This is the floor of a diffusion pump's oil boiler, heated from below. Heights are from the floor's top face; angles run counter-clockwise from the filler tube, seen from above.

- Boiler tube, 155.75/158.75 mm: ends at +14, vacuum-tight.
- Jet stack: a 146.05 mm tube, lowered blind from the inlet, stands on the floor within 0.3 mm of centre. A notch in its lower end, 10 mm wide and 7 mm high, straddles the filler tube.
- Filler tube, 9.5 mm with 5.5 mm bore: centre at +2, end 70 mm from the axis. It must drain the floor.
- Ring heaters underneath: 24.6 to 92 mm across, 350 W; 92.6 to 156 mm, 1,000 W. One central M8 stud, 9 mm in, clamps both.
- Cut-out: M4 stud, 6 mm long, from below at radius 82.5, 74 degrees.
- Heat shield, 175.2 mm inside: rim at −5.
- Earth rod, 7.9 mm: meets the side at radius 88.5, +11, 102.5 degrees.

Heaters reach 350 °C. Vacuum above, 1 bar below. 300 a year.

Heat has to pass through this floor with little loss. The outer heater gives 1,000 W over 124 cm², or 8.1 W/cm². Through 10 mm of mild steel at 50 W/mK that costs 16 K; stainless at 17 W/mK would cost 48 K. The base is turned from bar and nickel plated against rust.

A cone narrows from 155.75 to 146.65 mm and leads the stack into a register 2 mm high. The tube's socket above it is 5 mm deep.

The filler's 9.6 mm hole cuts 2.8 mm into the floor. The tube's bore then dips 0.8 mm below floor level and drains it.

A 24 mm boss centres the inner heater and gives the stud its depth. The M8 hole is 15 mm deep with its point, so it would pierce a bare 10 mm floor. The cut-out's hole is 10 mm deep with its point, so it sits under the thick rim. A 174.4 mm step centres the shield.

CAD program (CadQuery, mm):

```python
"""Boiler base."""

from math import cos, radians, sin
import cadquery as cq

THIN = 0.91
TUBE_WALL = 1.5
WELD_GAP = 0.25
BOILER_D = 158.75
BOILER_R = BOILER_D / 2 - TUBE_WALL
FLOOR = -519
BASE_R, BASE_T, RIM_H, SOCKET, BASE_STEP = 88.5, 10, 19, 5, 5
BOSS_R = 12
BOSS_H = 12
STUD_IN = 9
PIPE_HOLE = 9.6
SKIRT_D = 146.05
REGISTER_R = SKIRT_D / 2 + 0.3
REGISTER_H = 2
FILLER_AT = 26
BRANCH_Z = FLOOR + 2
BRANCH_END = 70
LIMITER_R = 82.5
LIMITER_AT = 100
LIMITER_IN = 6
SHIELD_R = BASE_R - THIN
BASE_IN = [(BOILER_D / 2 + WELD_GAP, RIM_H), (BOILER_D / 2 + WELD_GAP, RIM_H - SOCKET), (BOILER_R, RIM_H - SOCKET), (REGISTER_R, REGISTER_H), (REGISTER_R, 0)]
BASE_OUT = [(BOILER_R + 4, RIM_H), (BASE_R, RIM_H - 3), (BASE_R, -BASE_STEP), (SHIELD_R - 0.4, -BASE_STEP), (SHIELD_R - 0.4, -BASE_T), (BOSS_R, -BASE_T), (BOSS_R, -BASE_T - BOSS_H)]


def polar(r, angle, z=0):
    return cq.Vector(r * cos(radians(angle)), r * sin(radians(angle)), z)


def turned(outside, inside):
    """A round piece between two sections that run the same way."""
    return (
        cq.Workplane("XZ")
        .polyline([*outside, *inside[::-1]])
        .close()
        .revolve(360, (0, 0, 0), (0, 1, 0))
    )


def blind(d, depth, tap=0, tap_depth=0):
    """A drilled hole down from z = 0, with the drill's point and a thread."""
    mouth = [(tap / 2, 0), (tap / 2, -tap_depth), (d / 2, -tap_depth)] if tap else [(d / 2, 0)]
    return turned([*mouth, (d / 2, -depth), (0, -depth - 0.3 * d)], [(0, 0)])


stud_hole = (
    blind(6.8, STUD_IN + 4, 8, STUD_IN + 2)
    .rotate((0, 0, 0), (1, 0, 0), 180)
    .translate((0, 0, -BASE_T - BOSS_H))
)
limiter_hole = (
    blind(3.3, LIMITER_IN + 3, 4, LIMITER_IN + 1.5)
    .rotate((0, 0, 0), (1, 0, 0), 180)
    .translate(polar(LIMITER_R, LIMITER_AT - FILLER_AT, -BASE_T))
)
branch_hole = (
    blind(PIPE_HOLE, BASE_R - BRANCH_END + 3)
    .rotate((0, 0, 0), (0, 1, 0), 90)
    .translate((BASE_R, 0, BRANCH_Z - FLOOR))
)

result = (
    turned(BASE_OUT, [*BASE_IN, (0, 0), (0, -BASE_T - BOSS_H)])
    .cut(stud_hole)
    .cut(limiter_hole)
    .cut(branch_hole)
)
```
